This part joins a small skateboard's deck to its steering. Take the deck's pad as z = 0 and the middle of four M5 screws, at 41.3 × 63.5 mm, as the origin, with y along the board. The screws stand 13.2 mm out of the pad and take nuts 6.2 mm high.

An M8 hexagon bolt, which must not turn, runs through y = 9, z = 34 and leans 6° toward −y as it leaves the deck. From that point, measured back along the bolt, a 19 mm rubber bushing bears at 14 mm and the head's underside lies at 25.5 mm. The head is 13 mm across flats and 5.3 high.

At y = −18.1 sits a soft pivot cup, square to the pad: 15.9 mm across its rim at z = 12.6, 10 mm high, tapering 1° a side, with a 4 mm foot radius. A stem in it leans up to 17° off its axis. The cup brings about 340 N, the bushing 60 N plus the nut's squeeze. We need 200,000 a year.

Four screws, a leaning bolt and an upright socket must come out of one cheap piece. I mould it in PA6-GF30, parted at its back, with every room drawn square to the pad so that no slide is needed.

The screw lobes are 6.5 mm thick, which leaves 13.2 − 6.5 − 6.2 = 0.5 mm of thread beyond each nut. A tower holds the bolt. Its hexagon pocket is 12.85 mm across flats, tight on the head, so the bolt cannot turn; the bore is 8.1 mm. Because the bolt leans and the mould pulls straight, pocket and bore fit all round at their tops and open downward on one side.

A recess 2 mm deep centres the bushing. The socket is 15.5 mm across, which grips the cup by 0.4, and its mouth flares to clear the stem. The back is cored out to walls of about 3 mm, with bosses left round screws, bolt and socket.

CAD program (CadQuery, mm):

```python
"""Baseplate."""

import cadquery as cq
from math import cos, isclose, radians, sin, tan

DRAFT, PIN_DRAFT = 1, 0.6
HOLES_X, HOLES_Y, SCREW_HOLE = 41.3, 63.5, 5.5  # old-school skateboard truck pattern, M5
EYE_Y, EYE_Z, RAKE = 9, 34, 6
SWING_SLOPE = 42
PIVOT_REACH = 36.5
LOBE_W, LOBE_H, WAIST_W, END_ANGLE, SPOT_D = 17, 6.5, 28, 6, 15
KINGPIN_ARM, PIVOT_ARM = 34, 40  # angles to the board's axis
SEAT_D, SEAT_LIP, SEAT_FOOT_D, FOOT_Y = 28, 2, 32, 11.4
GUSSET_ANGLES, GUSSET_L, GUSSET = (35, 69), 9, [(0, 20.5, 5), (12, 13, 3)]  # height, reach, width
TOWER = [(LOBE_H, -39, 20, 5, -5.5, 10.5), (13.5, -32.5, 12.5, 8.5, -6.5, 11)]  # height; the back, its half width and corner; the front, its half width
TOWER_TOP, TOWER_H, TOWER_TILT = (-11.5, 11.2, 9.7, 11.2, 11.2), 13, 10
HEAD_POCKET, KINGPIN_HOLE = 12.85, 8.1  # tight on the ISO 4014 M8 head, close on its shank
HEAD_BOSS_D, BOSS_RIB, CORE_D = 18.5, 1.6, 23
WALL, BACK_RIM, SCREW_BOSS_D, SOCKET_BOSS_D = 3, 2.5, 13, 20
TOWER_CORES = [(6.5, 4.5, 11, -23.5, -31.5), (12.5, 2.5, 8, -25.5, -29.2)]  # depth, width, an arc's end and middle
SOCKET_D = 15.5
MOUTH_D = 20.4
MOUTH_H = 15.5
CUP_TOP = 3
CUP_FLOOR = -7
CUP_R = 4
EDGE_R = 1.5
EYE_T = 4
BUSH_D = 19
BARREL_H = 12
SEAT_FLARE = 15
KINGPIN_TIP = 24.5
KINGPIN_L = 50
BOLT_HEAD_H = 5.3
HOLES = [(x * HOLES_X / 2, y * HOLES_Y / 2) for y in (-1, 1) for x in (-1, 1)]
EYE = cq.Plane((0, EYE_Y, EYE_Z), (1, 0, 0), (0, -sin(radians(RAKE)), cos(radians(RAKE))))
SWING_AXIS = cq.Vector(0, cos(radians(SWING_SLOPE)), sin(radians(SWING_SLOPE)))
BALL = EYE.origin - SWING_AXIS * PIVOT_REACH
SEAT_Z = -EYE_T / 2 - BARREL_H
HEAD_Z = KINGPIN_TIP - KINGPIN_L


def slope(angle):
    return tan(radians(angle))


def rounded(*corners):
    """A polygon from its corners (x, y, and a fillet if any)."""
    polygon = cq.Wire.makePolygon([cq.Vector(*c[:2]) for c in corners], close=True)
    for x, y, *radius in corners:
        if radius:
            corner = min(polygon.Vertices(), key=lambda v: abs(v.X - x) + abs(v.Y - y))
            polygon = polygon.fillet2D(radius[0], [corner])
    return polygon


def turned(*corners):
    """A solid of revolution about Z, from the corners (radius, z, and a fillet if any) of its section."""
    solid = cq.Workplane(obj=rounded(*corners)).toPending().revolve(360, (0, 0, 0), (0, 1, 0))
    return solid.rotate((0, 0, 0), (1, 0, 0), 90)


def rim(hole, angle):
    """A point on the round end of a lobe."""
    x, y = hole
    return x + LOBE_W / 2 * cos(radians(angle)), y + LOBE_W / 2 * sin(radians(angle))


def baseplate_plan():
    """Four lobes, joined at the waist and across the pivot's end."""
    pivot_left, pivot_right, kingpin_left, kingpin_right = HOLES
    end_x, end_y = rim(pivot_right, -90 - END_ANGLE)
    x, y = rim(pivot_right, PIVOT_ARM)
    waist_back = y + (x - WAIST_W / 2) / slope(PIVOT_ARM)
    x, y = rim(kingpin_right, -KINGPIN_ARM)
    waist_front = y - (x - WAIST_W / 2) / slope(KINGPIN_ARM)
    x, y = rim(kingpin_right, 180 - KINGPIN_ARM)
    notch = y - x / slope(KINGPIN_ARM)
    middle = (PIVOT_ARM - 90 - END_ANGLE) / 2
    plan = (
        cq.Workplane()
        .moveTo(-end_x, end_y)
        .threePointArc((0, end_y + end_x * slope(END_ANGLE / 2)), (end_x, end_y))
        .threePointArc(rim(pivot_right, middle), rim(pivot_right, PIVOT_ARM))
        .lineTo(WAIST_W / 2, waist_back)
        .lineTo(WAIST_W / 2, waist_front)
        .lineTo(*rim(kingpin_right, -KINGPIN_ARM))
        .threePointArc(rim(kingpin_right, 90 - KINGPIN_ARM), rim(kingpin_right, 180 - KINGPIN_ARM))
        .lineTo(0, notch)
        .lineTo(*rim(kingpin_left, KINGPIN_ARM))
        .threePointArc(rim(kingpin_left, 90 + KINGPIN_ARM), rim(kingpin_left, 180 + KINGPIN_ARM))
        .lineTo(-WAIST_W / 2, waist_front)
        .lineTo(-WAIST_W / 2, waist_back)
        .lineTo(*rim(pivot_left, 180 - PIVOT_ARM))
        .threePointArc(rim(pivot_left, 180 - middle), (-end_x, end_y))
        .close()
        .val()
    )
    return plan.fillet2D(LOBE_W / 2, [v for v in plan.Vertices() if isclose(abs(v.X), WAIST_W / 2)])


def cup_section(d):
    """The outside of the pivot cup, or of its socket."""
    return [(0, CUP_FLOOR), (d / 2 - (CUP_TOP - CUP_FLOOR) * slope(DRAFT), CUP_FLOOR, CUP_R), (d / 2, CUP_TOP)]


def kingpin_cores():
    """The rooms in the kingpin tower. They draw straight down: bore and pocket fit all round at their tops, and open downward on one side."""
    boss_end = EYE.toWorldCoords((0, 0, HEAD_Z - BOLT_HEAD_H)).z
    # Round the head's boss, which six ribs tie to the tower
    section = cq.Sketch().circle(CORE_D / 2).circle(HEAD_BOSS_D / 2, mode="s")
    for angle in (0, 60, 120):
        section = section.rect(BOSS_RIB, CORE_D, angle, mode="s")
    above = cq.Workplane(EYE).workplane(offset=SEAT_Z - BACK_RIM).rect(2 * CORE_D, 2 * CORE_D).extrude(CORE_D)
    mouth = (
        cq.Workplane(origin=(0, FOOT_Y, 0))
        .circle(CORE_D / 2 + boss_end * slope(DRAFT))
        .extrude(boss_end, taper=DRAFT)
    )
    room = (
        cq.Workplane(origin=(0, FOOT_Y, boss_end))
        .placeSketch(section)
        .extrude(SEAT_Z - HEAD_Z + BOLT_HEAD_H, taper=PIN_DRAFT)
        .cut(above)
        .union(mouth)
    )
    relief = (SEAT_Z - HEAD_Z) * slope(RAKE + PIN_DRAFT) / 2
    pocket = (
        cq.Workplane(EYE)
        .workplane(offset=SEAT_Z)
        .circle(KINGPIN_HOLE / 2)
        .workplane(offset=HEAD_Z - SEAT_Z)
        .center(0, -relief)
        .circle(KINGPIN_HOLE / 2 + relief)
        .loft()
    )
    head = (
        cq.Workplane(EYE)
        .workplane(offset=HEAD_Z)
        .transformed(rotate=(0, 0, 30))
        .polygon(6, HEAD_POCKET / cos(radians(30)))
        .val()
    )
    for lean in (RAKE, -PIN_DRAFT):
        draw = cq.Vector(0, sin(radians(lean)), -cos(radians(lean))) * (BOLT_HEAD_H + 1)
        pocket = pocket.union(cq.Workplane(obj=cq.Solid.extrudeLinear(head, [], draw)))
    return [room, pocket]


def tower_section(back, back_x, corner, front, front_x):
    return rounded((-back_x, back, corner), (back_x, back, corner), (front_x, front, front_x - 0.5), (-front_x, front, front_x - 0.5))


def arc_slot(width, x, y, middle):
    """A slot along the arc from (-x, y) through (0, middle) to (x, y)."""
    rise = y - middle
    radius = (x**2 + rise**2) / (2 * rise)
    end = cq.Vector(x, y)
    side = cq.Vector(x, rise - radius) * (width / 2 / radius)
    outer, inner, tip = end + side, end - side, end + cq.Vector(-side.y, side.x)
    return (
        cq.Workplane()
        .moveTo(-outer.x, outer.y)
        .threePointArc((0, middle - width / 2), (outer.x, outer.y))
        .threePointArc((tip.x, tip.y), (inner.x, inner.y))
        .threePointArc((0, middle + width / 2), (-inner.x, inner.y))
        .threePointArc((-tip.x, tip.y), (-outer.x, outer.y))
        .close()
    )


plan, cores = baseplate_plan(), kingpin_cores()
socket = turned(*cup_section(SOCKET_D), (MOUTH_D / 2, MOUTH_H), (0, MOUTH_H)).translate(BALL)
gusset = cq.Workplane()
for z, reach, width in GUSSET:
    gusset = gusset.copyWorkplane(cq.Workplane(origin=(0, reach - GUSSET_L / 2, z))).slot2D(GUSSET_L, width, 90)
gusset = gusset.loft()

plate = cq.Workplane(obj=plan).toPending().extrude(LOBE_H, taper=DRAFT)

# Kingpin tower with its gussets
kingpin_tower = (
    cq.Workplane(origin=(0, FOOT_Y, 0))
    .circle(SEAT_FOOT_D / 2)
    .copyWorkplane(cq.Workplane(EYE).workplane(offset=SEAT_Z + SEAT_LIP))
    .circle(SEAT_D / 2)
    .loft()
    .edges(">Z")
    .fillet(EDGE_R)
)
plate = plate.union(kingpin_tower)
for angle in GUSSET_ANGLES:
    for hand in (-1, 1):
        plate = plate.union(gusset.rotate((0, 0, 0), (0, 0, 1), hand * angle).translate((0, FOOT_Y, LOBE_H)))

# Pivot tower, which sweeps down to the plate's end and is scalloped round two nuts
sections = [tower_section(*sizes).moved(cq.Location((0, 0, z))) for z, *sizes in TOWER]
tower_top = cq.Location((BALL.x, BALL.y, BALL.z + TOWER_H), (1, 0, 0), -TOWER_TILT)
sections.append(tower_section(*TOWER_TOP).moved(tower_top))
plate = plate.union(cq.Workplane(obj=cq.Solid.makeLoft(sections)))
plate = plate.cut(
    cq.Workplane(origin=(0, 0, LOBE_H)).pushPoints(HOLES[:2]).circle(SPOT_D / 2).extrude(TOWER_H, taper=-3 * DRAFT)
)

# Pivot socket, kingpin pocket, the barrel bushing's seat, and screw holes
for core in (socket, *cores):
    plate = plate.cut(core)
plate = plate.cut(
    cq.Workplane(EYE).workplane(offset=SEAT_Z).circle(BUSH_D / 2).extrude(SEAT_LIP, taper=-SEAT_FLARE)
)
plate = plate.cut(cq.Workplane().pushPoints(HOLES).circle(SCREW_HOLE / 2).extrude(LOBE_H, taper=-DRAFT))

# The back is cored out between its rim and the bosses
back = cq.Workplane(obj=plan).toPending().offset2D(-BACK_RIM).extrude(LOBE_H - WALL, taper=DRAFT)
for d, places in ((SCREW_BOSS_D, HOLES), (SEAT_FOOT_D, [(0, FOOT_Y)]), (SOCKET_BOSS_D, [(0, BALL.y)])):
    back = back.cut(cq.Workplane().pushPoints(places).circle(d / 2).extrude(LOBE_H - WALL, taper=-DRAFT))
plate = plate.cut(back)
for depth, width, x, y, middle in TOWER_CORES:
    plate = plate.cut(arc_slot(width, x, y, middle).extrude(depth, taper=DRAFT))

result = plate
```
